- Keeps drips and mist from the moving parts at the front of an instrument head off the circuit board at the rear.
- Datum: x from the head's middle, y rearward from its front, z from the bench.
- Moving parts sweep back to y = 69. Between x = ±130, the board's leads come forward to y = 76.
- End plates: inner faces at x = ±143, tops at z = 239. 4.5 mm holes for M4 screws from outside at y = 85.5: z = 90 and 222 on the left, z = 175 and 222 on the right.
- A motor fills x = 80 to 121, y = 52 to 108, z = 77 to 133. Its bracket, pulley and belt fill the room from there to the right end plate, up to z = 135, and a switch's lead crosses above them, up to z = 140.
- A flat ribbon crosses below, on the floor at z = 61.
- It must lift straight up for service, past a flange whose edge is at y = 94.
- One per machine, 300 a year. No load but its own weight.

Only 7 mm lies between the sweep and the leads, so the shield is a flat wall, 1.5 mm thick, with its front at y = 74. That leaves 5 mm to the moving parts. Steel bends about a third as much as aluminium of the same thickness, which suits a wide panel beside moving parts. It is laser-cut, folded and powder-coated black.

Two end flanges turn rearward to y = 93.5, which clears the flange above by 0.5 mm when the shield is lifted. They stand 0.15 mm inside the end plates. The coat takes about half of that, and a folded width can err by more than the rest, so the drawing must ask for 285.4 to 285.9 mm over the coated flanges, to go between plates 286 mm apart. Their 5.4 mm holes take pressed-in M4 nuts, so the screws go in from outside and nobody has to hold a nut.

The lower right corner is cut away from x = 74 and up to z = 142, which leaves the motor 6 mm at its end and about 9 mm above. The cut runs out to the right edge for the bracket, pulley and belt, with 7 mm above the bracket and 2 mm above the lead. The lower edge, at z = 70, leaves 9 mm for the ribbon.

CAD program (CadQuery, mm):

```python
"""Splash shield."""

import cadquery as cq

CLINCH = {3: (4.2, 6.3, 1.5), 4: (5.4, 7.9, 2), 5: (6.4, 8.7, 2)}  # shank, body, height
PLATE_X = 143
PLATE_TOP = 239
SHIELD_X, SHIELD_Y, SHIELD_T, SHIELD_FLANGE, SHIELD_Z0 = PLATE_X - 0.15, 74, 1.5, 19.5, 70  # it lifts out past the chassis' top flange
SHIELD_CUT, SHIELD_SCREW_Y = (74, 142), 85.5  # corner left free for the X motor
SHIELD_SCREWS = {-1: (90, 222), 1: (175, 222)}
SIDES = (-1, 1)


def slab(x, y, z):
    return cq.Workplane("XY", origin=(x[0], y[0], z[0])).box(x[1] - x[0], y[1] - y[0], z[1] - z[0], centered=False)


a, t, rear = SHIELD_X, SHIELD_T, SHIELD_Y + SHIELD_FLANGE
height = (SHIELD_Z0, PLATE_TOP)

# strip folded at right angles, inside radius t
outer = slab((-a, a), (SHIELD_Y, rear), height).edges("|Z and <Y").fillet(2 * t)
inner = slab((-a + t, a - t), (SHIELD_Y + t, rear), height).edges("|Z and <Y").fillet(t)
shield = outer.cut(inner)

shield = shield.cut(slab((SHIELD_CUT[0], a), (SHIELD_Y, rear), (SHIELD_Z0, SHIELD_CUT[1])))

for s in SIDES:
    screws = (
        cq.Workplane("YZ", origin=(s * a, 0, 0))
        .pushPoints([(SHIELD_SCREW_Y, z) for z in SHIELD_SCREWS[s]])
        .circle(CLINCH[4][0] / 2)
        .extrude(-s * t)
    )
    shield = shield.cut(screws)

result = shield
```
